- Purpose: a detent on each side wall of a sliding server tray. It clicks into a recess in the host's wall.
- Datum: midway between two 2.6 mm holes in the tray wall, one 5.5 mm above and one 5.5 mm below.
- Seats: the holes lie in a 24 x 24 mm seat sunk 2.4 mm into the wall. An equal seat is centred 79 mm further toward the tray's leading end.
- Host recess: its centre meets the detent 45.5 mm from the datum, toward the leading end.
- Handle: on the same wall, nearer the leading end, so it passes the host's recess first. Its hood reaches from 5.4 mm below the datum to 7.7 mm above it and stands 3.7 mm out from the wall's face; its two lugs stand 6.5 mm out.
- Motion: the detent stands 4.7 mm out from the wall's face. The host pushes it in by 1.5 mm before it drops into the recess. It must not touch the wall, and must spring back fully.
- Detent force: 30 to 70 N.
- Dry indoor air.
- Two per tray, 6,000 a year.

A leaf fixed at one end and resting on the wall at the other gives a firm click in little depth. I stamp and form it from 0.6 mm half-hard stainless 304, 20 mm wide to sit in the 24 mm seats.

From the riveted root it rises 5 mm, runs flat, and comes down to a foot in the second seat. A pressed button, 9 mm across and 1.5 mm high, is the detent. The flat part lies 2.6 mm above the wall's face, so a 1.5 mm push leaves 1.1 mm.

The free span is 59 mm and the section's stiffness comes from 20 x 0.6³ / 12 = 0.36 mm⁴. As a beam fixed at the root and propped at the foot, it needs about 50 N for 1.5 mm, with some 440 MPa at the button; half-hard strip yields above 700 MPa.

The foot is not fastened. It slides as the leaf flattens, with 8 mm of seat beyond its end. The root is overbent so that the foot always presses on the wall.

With the datum level with the handle, the detent can't work. To push it in by 1.5 mm, the host's wall must stand 4.7 - 1.5 = 3.2 mm from the tray's, and the handle ahead would strike it, by 0.5 mm at the hood and 3.3 mm at the lugs. So I ask the tray wall's designer to move the holes and both seats down by 25 mm, and the host's designer to move the recess down with them and to bring the host's wall this close only there, below the hood. The hood then begins 25 - 5.4 = 19.6 mm above the datum, and the leaf reaches only 10 mm up. Below its hood the handle stands at most 1.7 mm out, so it passes the host's wall with 1.5 mm to spare. The leaf is the same at either height.

The model, in FreeCAD:

```python
"""Side spring. Lies on z = 0 and points along -x; its button is a detent in the host's wall."""

import math
import FreeCAD as App
import Part
from FreeCAD import Vector

SIDES = (1, -1)
LEAF_T = 0.6                                # sheet, and its inside bend radius
LEAF_SPAN = 79
LEAF_RIVET = 5.5
LEAF_W = 20
RISE = 5
BUTTON_D, BUTTON_H = 9, 1.5

# Section of the bent strip, with mitred corners at its 45 degree bends
k = LEAF_T / 2 * math.tan(math.radians(22.5))
top = RISE + LEAF_T
lower = [(8, 0), (-10 - k, 0), (-15 - k, RISE), (15 - LEAF_SPAN + k, RISE), (10 - LEAF_SPAN + k, 0), (-4 - LEAF_SPAN, 0)]
upper = [(8, LEAF_T), (-10 + k, LEAF_T), (-15 + k, top), (15 - LEAF_SPAN - k, top), (10 - LEAF_SPAN - k, LEAF_T),
         (-4 - LEAF_SPAN, LEAF_T)]
section = Part.makePolygon([Vector(x, -LEAF_W / 2, z) for x, z in lower + upper[::-1] + lower[:1]])
leaf = Part.Face(section).extrude(Vector(0, LEAF_W, 0))


def bend_edges(body, outside):
    """The sharp edges on the outside or the inside of the four bends."""
    edges = []
    for e in body.Edges:
        c = e.CenterOfMass
        if (abs(c.y) < 0.01 and 5 - LEAF_SPAN < c.x < -5
                and abs(abs(c.z - top / 2) - (top / 2 if outside else top / 2 - LEAF_T)) < 0.01):
            edges.append(e)
    return edges


leaf = leaf.makeFillet(LEAF_T, bend_edges(leaf, False))
leaf = leaf.makeFillet(2 * LEAF_T, bend_edges(leaf, True))

rivets = [Part.makeCylinder(1.3, LEAF_T, Vector(0, s * LEAF_RIVET, 0)) for s in SIDES]
leaf = leaf.cut(rivets)

# Embossed button
hollow = Part.makeCone(BUTTON_D / 2 + BUTTON_H, BUTTON_D / 2, BUTTON_H, Vector(-LEAF_SPAN / 2 - 6, 0, RISE))

result = leaf.fuse(hollow.translated(Vector(0, 0, LEAF_T))).cut(hollow).removeSplitter()
Part.show(result)
```
